An upright forming tube must be carried from behind, yet two film edges run rearward from it, one on each side of the middle plane. Design the piece that passes between them, 300 a year.

The datum is the front face of the rear bracket, at the height of an M5 stud in its middle. "Out" means forward.
- Bracket: flat, from 60 mm above to 19 mm below the stud.
- Stud: ends 11.8 mm out. Its nut, 2.5 mm thick and 8 mm across flats, must come off forward and then sideways.
- Tube: its back is 34 mm out, its wall 1.5 mm. A slot 5.2 mm wide runs from 66 mm below the stud to the tube's top, 8 mm above.
- Sealing bars: tops 22 mm below the stud, 11 to 29 mm out.
- Fill pipe: 16 mm, coming down at 29 degrees from vertical, then bending at 60 mm radius onto an axis 56 mm out. The axes of its two straight runs meet 8 mm below the stud. Lower down it is 20 mm thick.

Film pulls the tube down with up to 78 N. The tube ends 236 mm below the stud and gets knocked in cleaning.

Only a plate set on edge fits between the film's edges, so this is a laser-cut gusset of 5 mm 304, polished because film brushes it.

At the bracket it is 75 mm tall. The film's pull gives 78 N x 38 mm = 3 N m at the notch's inner end, where the 30 mm above it alone would see about 4 MPa. The underside passes 5 mm over the sealing bars. In front of them a spine 8 mm wide goes down inside the tube's slot to 66 mm below the stud, for a weld some 70 mm long. It stays 4 mm clear of the thick part of the fill pipe.

The upper edge slopes at the pipe's own angle and clears it by at least 3 mm. A notch 16 mm high and 18 mm deep surrounds the stud, so the nut can run off its end and leave sideways.

Sideways the plate is weak. I estimate that 80 N at the tube's end would bend it, which is still to be tested.

CAD program (CadQuery, mm):

```python
"""Former keel. A gusset over the bracket's whole height, notched for the tilt nut, that carries the tube between the film's two edges.
The origin is on the bracket's front face, 50 mm above the M5 stud, whose height is TILT_STUD_Z."""

import cadquery as cq

TUBE_X = 67
TUBE_L = 44
FORMER_BRACKET_X = 8
FORMER_BRACKET_T = 3
FORMER_STUD_Z = 716
TILT_STUD_Z = 666
KEEL_T = 5
KEEL_Z = (649, 724)
KEEL_NOTCH = (18, 16)
SPINE_W = 8
SPINE_Z = (600, 658)

reach = TUBE_X - TUBE_L / 2 - FORMER_BRACKET_X - FORMER_BRACKET_T
low, high = KEEL_Z
side = (0, KEEL_T / 2, -FORMER_STUD_Z)

notch = (
    cq.Workplane("XZ", origin=side)
    .center(0, TILT_STUD_Z)
    .rect(2 * KEEL_NOTCH[0], KEEL_NOTCH[1])
    .extrude(KEEL_T)
    .edges("|Y")
    .fillet(5)
)

keel = (
    cq.Workplane("XZ", origin=side)
    .polyline(
        [
            (0, high),
            (0, low),
            (reach, low),
            (reach, SPINE_Z[0]),
            *[(reach + SPINE_W, z) for z in SPINE_Z],
            (KEEL_T, high),
        ]
    )
    .close()
    .extrude(KEEL_T)
    .edges("|Y")
    .edges(cq.selectors.NearestToPointSelector((reach, 0, low - FORMER_STUD_Z)))
    .fillet(KEEL_T / 2)
    .cut(notch)
)

result = keel
```
